The drive shafts in a robot's forearm are steel tubes whose slotted ends slide over keyed stubs, and this part keeps such an end from spreading when the key pushes. From the tube's end, the outside is Ø18.96 for 34 mm up to a Ø20 shoulder, the bore is Ø14 with a sliding fit on the stub, and a 5 mm slot through the wall runs 28 mm deep; the key's top lies 9 mm from the axis. The torque reaches 25 N m both ways at 300 rpm, the shaft is pushed through Ø28 bores at assembly, and 1,800 parts are needed a year.

A plain ring round the slotted end does the job. It is 34 mm long, so it covers the 28 mm slot and grips 6 mm of whole tube behind it.

The Ø28 bores allow Ø26 with 1 mm to spare all round, which leaves a 3.5 mm wall. The key pushes with about 25 / 0.008 = 3.1 kN. Even if the ring took all of that as hoop load, it would see 3,100 / (3.5 × 28) = 32 MPa.

The Ø19 bore slides on with 0.04 mm of play and is glued. A press fit would close the slotted end onto its stub. C45 is turned from tube, with 0.4 mm chamfers that help it into the bores, and blackened against rust.

CAD program (build123d, mm):

```python
"""Shaft ferrule."""

from build123d import *

EDGE = 0.4  # turned edges
SHAFT_OD = 19
FERRULE_OD = 26
FERRULE_L = 34


def section(outline):
    return Face(Wire.make_polygon([(r, 0, z) for r, z in outline]))


def broken(outline, edge=EDGE):
    """A turned outline with its square outer corners chamfered."""
    turn = sum(a[0] * b[1] - a[1] * b[0] for a, b in zip(outline, outline[1:] + outline[:1]))
    out = []
    for k, p in enumerate(outline):
        a, b = Vector(outline[k - 1]) - Vector(p), Vector(outline[(k + 1) % len(outline)]) - Vector(p)
        if p[0] and abs(a.dot(b)) < 1e-6 and b.cross(a).Z * turn > 0 and min(a.length, b.length) > 1.9 * edge:
            out += [(p[0] + v.X / v.length * edge, p[1] + v.Y / v.length * edge) for v in (a, b)]
        else:
            out.append(p)
    return out


def turn(outline, grooves=(), edge=EDGE):
    revolve(section(broken(outline, edge)), Axis.Z)
    for g in grooves:
        revolve(section([(g.floor, g.z0), (g.mouth, g.z0), (g.mouth, g.z1), (g.floor, g.z1)]), Axis.Z, mode=Mode.SUBTRACT)


def sleeve(inner, outer, length):
    return [(inner / 2, 0), (outer / 2, 0), (outer / 2, length), (inner / 2, length)]


FERRULE = sleeve(SHAFT_OD, FERRULE_OD, FERRULE_L)  # it keeps the slotted end from opening

with BuildPart() as p:
    turn(FERRULE)

result = p.part
```
